This plate shows the length on a stop that slides along a saw fence. It hangs under a ledge on two thumb screws, and is slid by hand to zero it.

Datum: the midpoint between the screws, at the plate's underside.
- Two M6 studs, at 11.25 mm to either side, screw in from above and pull with about 420 N each. Their tips end 0.5 mm above the underside.
- A spacer, 44 x 16 mm, is clamped on top, 10 mm up.
- The rule runs under the plate's middle, 0.2 mm below it. It is read from above at a line 38 mm to one side, to a fraction of a millimetre, with little parallax or shadow.
- A wall stands 8.3 mm from the studs' line.
- The stop's raised arm can come to rest on the reading end.

Dusty workshop, 1,500 a year.

Reading without parallax means that the pointer must lie almost on the rule, while the studs want thread. A 10 mm plate of 6061-T6 gives both: nearly 10 mm of M6 thread at the studs, and a window where only the bottom 2.5 mm is left as a pointer. It is milled in two set-ups, tapped and black anodised.

The plate is 71 x 16 mm, clear of the wall by 0.3 mm. The window is 26 x 9 mm, with 2 mm corners that a small cutter can reach. A round recess, 28 mm across and 5 mm deep, lowers the rim round it and lets light in. The pointer narrows to a 0.3 mm land, since a sharp tip would not survive tumbling.

The rails beside the window are 3.5 mm wide and 5 mm high. They are the weak spot if the raised arm is leaned on, and should be tested for that.

The part in CadQuery (millimetres):

```python
"""Cursor plate."""

import cadquery as cq

THREAD = 6
MOUTH_D = 7
CORNER_R, EDGE = 2.5, 0.7
PLATE_W = 16
STUD_PITCH = 22.5
STUDS = [(-STUD_PITCH / 2, 0), (STUD_PITCH / 2, 0)]
SPACER_L = 44
CURSOR_L, CURSOR_T = 71, 10
WINDOW_X, WINDOW_L, WINDOW_W, WINDOW_R = -32.5, 26, 9, 2
RECESS_D, RECESS_DEPTH = 28, 5
POINTER_X, POINTER_W, POINTER_L, POINTER_T, POINTER_LAND = -38, 5, 3.5, 2.5, 0.3


def plate(length, width, thickness):
    """A plate on z = 0 with round corners and chamfered edges."""
    return (
        cq.Workplane("XY")
        .box(length, width, thickness, centered=(True, True, False))
        .edges("|Z")
        .fillet(CORNER_R)
        .faces("|Z")
        .edges()
        .chamfer(EDGE)
    )


blank = plate(CURSOR_L, PLATE_W, CURSOR_T)
cursor = (
    blank.translate(((SPACER_L - CURSOR_L) / 2, 0, 0))
    .faces(">Z")
    .workplane(origin=(WINDOW_X, 0, CURSOR_T))
    .hole(RECESS_D, RECESS_DEPTH)
)

# window, with the pointer low down, close to the track's rule
left, right = WINDOW_X - WINDOW_L / 2, WINDOW_X + WINDOW_L / 2
top = WINDOW_W / 2
window = (
    cq.Sketch()
    .polygon(
        [
            (left, -top),
            (right, -top),
            (right, top),
            (POINTER_X + POINTER_W / 2, top),
            (POINTER_X + POINTER_LAND / 2, top - POINTER_L),
            (POINTER_X - POINTER_LAND / 2, top - POINTER_L),
            (POINTER_X - POINTER_W / 2, top),
            (left, top),
            (left, -top),
        ]
    )
    .vertices("<Y or >Y")
    .fillet(WINDOW_R)
)
cursor = cursor.cut(cq.Workplane("XY").placeSketch(window).extrude(CURSOR_T))

above_pointer = (
    cq.Workplane("XY", origin=(WINDOW_X, 0, POINTER_T))
    .box(WINDOW_L, WINDOW_W, CURSOR_T, centered=(True, True, False))
    .edges("|Z")
    .fillet(WINDOW_R)
)
cursor = cursor.cut(above_pointer)

result = (
    cursor.faces("<Z")
    .workplane(origin=(0, 0, 0))
    .pushPoints(STUDS)
    .cskHole(THREAD, MOUTH_D, 90)
)
```
